A drone's battery slides into the rear of its body, and this piece on the battery's end closes the opening and completes the body's shape. Heights are from the ground. It joins the 1 mm thick rear wall of an ABS case, 31 mm wide from height 14.0 to 35.1, with lower corners bevelled by 2.4 mm; two ribs stand 1 mm out of that wall from height 19 to 35.1, their outer faces 27.8 mm apart. The case's lid sends up a plate, also 27.8 mm wide, to 45.3. The body around the opening reaches from height 12.5 to about 47; it is 31 mm wide above height 29.5 and 35 to 38 mm below, and its shoulders end 18 mm farther back. The joint is never opened, and hands touch the piece at every battery change. 100,000 a year.

Since the joint is permanent and the case is ABS, I mould the tail in ABS too and weld it on ultrasonically: no screws, and no glue to cure.

It is a hollow cap, 31 mm wide and about 33 mm high, that stands 7 mm behind the case, well short of the shoulders. Below height 29.5 about 3 mm of the wider body shows on each side of it. Seen from the side, its rear corners are rounded and its lower side slants up to the rear. The edges along its two flanks are rounded by 0.5 mm, over the top, down the rear and along the lower side: hands touch them at every battery change, and would feel a sharp corner there. The wall is 1.35 mm. Eighteen grooves, 0.4 mm deep, run along the lower edge and leave 0.95 mm under them; they point the way the mould opens.

The hollow fits over the case's two ribs and the lid's plate, which centre it sideways for welding and let it drop by no more than 0.3 mm. Upward it can still slide 2 mm, so the welding fixture must set its height. Small pointed ridges on the front edge melt first. Two run up the sides and one lies along the bottom, kept short of the case's bevelled corners. The bottom one is 0.1 mm higher, because the case's draft leaves a wider gap there.

The model, in CadQuery:

```python
"""Battery tail."""

import cadquery as cq

TAIL = -50
SEAM = 0.15
PACK_HALF = 15.5
PACK_LOW = 14
PACK_LID = 35.2
PACK_WALL = 1
PACK_REAR = TAIL - SEAM
PACK_KEY = 2.4
DIRECTOR, WELD_FILM = (0.5, 0.25), 0.1  # the ridge that melts in an ultrasonic weld: how wide it is and how far it sinks; the film that it leaves
TAIL_PROFILE = [(PACK_REAR + 3, 11.4), (-56.3, 19.6, 7), (-57.3, 46.3, 6.8), (PACK_REAR + 3, 47.4)]
TAIL_WALL, TAIL_RIBS, TAIL_RIB_PITCH, TAIL_GROOVE, TAIL_RIB_TOP = 1.35, 18, 1.5, (0.7, 0.4), 21
TAIL_EDGE = 0.5  # the round along both flanks, where hands touch it


def tail_skin(inset):
    """The side profile, moved inward and drawn out across the whole width."""
    profile = cq.Workplane("YZ", origin=(-20, 0, 0)).polyline([p[:2] for p in TAIL_PROFILE[::-1]]).close()
    if inset:
        profile = profile.offset2D(-inset, "intersection")
    skin = profile.extrude(40)
    for y, z, radius in TAIL_PROFILE[1:3]:
        skin = skin.edges(cq.selectors.NearestToPointSelector((0, y, z))).fillet(radius - inset)
    return skin


def tail_body(wall):
    front, back = PACK_HALF - wall, PACK_HALF - 0.7 - wall
    plan = [(front, PACK_REAR + wall), (back, -58.4), (-back, -58.4), (-front, PACK_REAR + wall)]
    return tail_skin(wall).intersect(cq.Workplane("XY", origin=(0, 0, 5)).polyline(plan).close().extrude(50))


def director(start, end, film=WELD_FILM):
    """An energy director from start to end, standing towards the case. It is drawn as moulded, and reaches into the case as far as it melts."""
    wide, high, run = DIRECTOR[0], DIRECTOR[1] + film, cq.Vector(end) - cq.Vector(start)
    return (
        cq.Workplane(cq.Plane(origin=start, xDir=(0, 1, 0), normal=run))
        .polyline([(0, -wide / 2), (high, 0), (0, wide / 2)])
        .close()
        .extrude(run.Length)
    )


tail = (
    tail_body(0)
    .edges()
    .filter(lambda e: abs(e.Center().x) > 1 and e.Center().y < PACK_REAR - 0.1)
    .fillet(TAIL_EDGE)  # all round each flank but for its front edge
)

groove_end = PACK_REAR - 0.8
grooves = (
    cq.Workplane("XY", origin=(0, (groove_end - 60) / 2, 10))
    .rarray(TAIL_RIB_PITCH, 1, TAIL_RIBS, 1)
    .rect(TAIL_GROOVE[0], groove_end + 60)
    .extrude(TAIL_RIB_TOP - 10)
    .cut(tail_skin(TAIL_GROOVE[1]))
)
tail = tail.cut(grooves).cut(tail_body(TAIL_WALL))

x, y, low = PACK_HALF - TAIL_WALL / 2, PACK_HALF - PACK_KEY, PACK_LOW + PACK_WALL  # the weld; the case's draft leaves a thicker film at the bottom
side = director((x, PACK_REAR, low + PACK_KEY), (x, PACK_REAR, PACK_LID - 5))
bottom = director((-y, PACK_REAR, low), (y, PACK_REAR, low), 2 * WELD_FILM)
tail = tail.union(side).union(side.mirror("YZ")).union(bottom)

result = tail
```
